- One of a pair of rails on which a lifting module of 55 kg slides sideways into a platform's frame.
- Datum: distances inward from the inner face of the frame's side web; heights from the floor.
- The module's top plate is 15 thick, up to 0.5 over, and 909 wide. At work it bears up against a seat at height 100. While sliding it must hang about 5 lower, to spare a seal, and rise home only at the end. Its near edge is then lifted by the module's handles and screwed to the side web.
- The module's body below that plate is 870 wide.
- The rails are welded to two cross ribs 925 apart. The seat's weld at the far wall, 947.5 in, needs 8 of room.
- Below height 62 the space must stay free.
- Hands reach in from below. Dry hall, grease allowed.
- Eight per platform, 160 a year.

At 14 kg a corner the load is nothing, so the rail's shape follows the module's path. Its top lies at 80, which lets the plate slide in 5 below its place. Near the far end a ramp 40 long climbs 3.8 to a land 24 long at 83.8. That leaves 1.2 under a plate of nominal thickness, and still 0.7 under the thickest one.

It is laser-cut from 20 mm S355 with the profile in the plane of the sheet, so the ramp comes with the cut and needs no milling. The plate's thickness becomes the rail's width: 12 of it lie under the module's top plate, and the body passes with 7.5 to spare on each side.

The far end stops 8 short of the wall for the seat's weld. The lower edges are broken by 0.4, where hands reach in.

CAD program (build123d, mm):

```python
"""Ledge. x runs outward from the module's middle, and the side web's inner face is at x = 490; y is the height from the floor, z the rail's width."""

from functools import cache
from build123d import *

EDGE_BREAK = 0.4  # on the cut edges that a hand meets
DECK_W = 2500
PLATE = 12
WEB = 10
THICK = 20
GAP = 50  # under the frame, floating
RECESS = 50  # the webs stand back under the deck's lip
FOOT = GAP + PLATE
SIDE_X = DECK_W / 2 - RECESS
BEARING_X = 700
MODULE = 915
SEAT_Z = 100
CARRIER_T = 15
WELD_ROOM = 8  # between the inner web and a carrier or ledge, and between a rib and a carrier
LEDGE_PLAY = 1.2  # the carrier is plate as rolled, up to 0.5 over
LEDGE_TOP, LEDGE_DROP, LEDGE_LAND, LEDGE_RAMP = SEAT_Z - CARRIER_T - LEDGE_PLAY, 5, 24, 40  # a carrier slides in clear of the O-ring; greased ramps lift its far edge


@cache
def make_ledge(edge=EDGE_BREAK):  # welded to a gauge from the seat; its lower edges are broken
    inner, outer, low = WELD_ROOM - MODULE / 2, SIDE_X - WEB - BEARING_X, SEAT_Z - CARRIER_T - LEDGE_DROP
    with BuildPart() as ledge:
        with BuildSketch():
            Polygon((inner, FOOT), (outer, FOOT), (outer, low), (inner + LEDGE_LAND + LEDGE_RAMP, low), (inner + LEDGE_LAND, LEDGE_TOP), (inner, LEDGE_TOP), align=None)
        extrude(amount=THICK)
        if edge:
            chamfer(ledge.edges().filter_by(Axis.X).group_by(Axis.Y)[0], edge)
    return ledge.part


result = make_ledge()
```
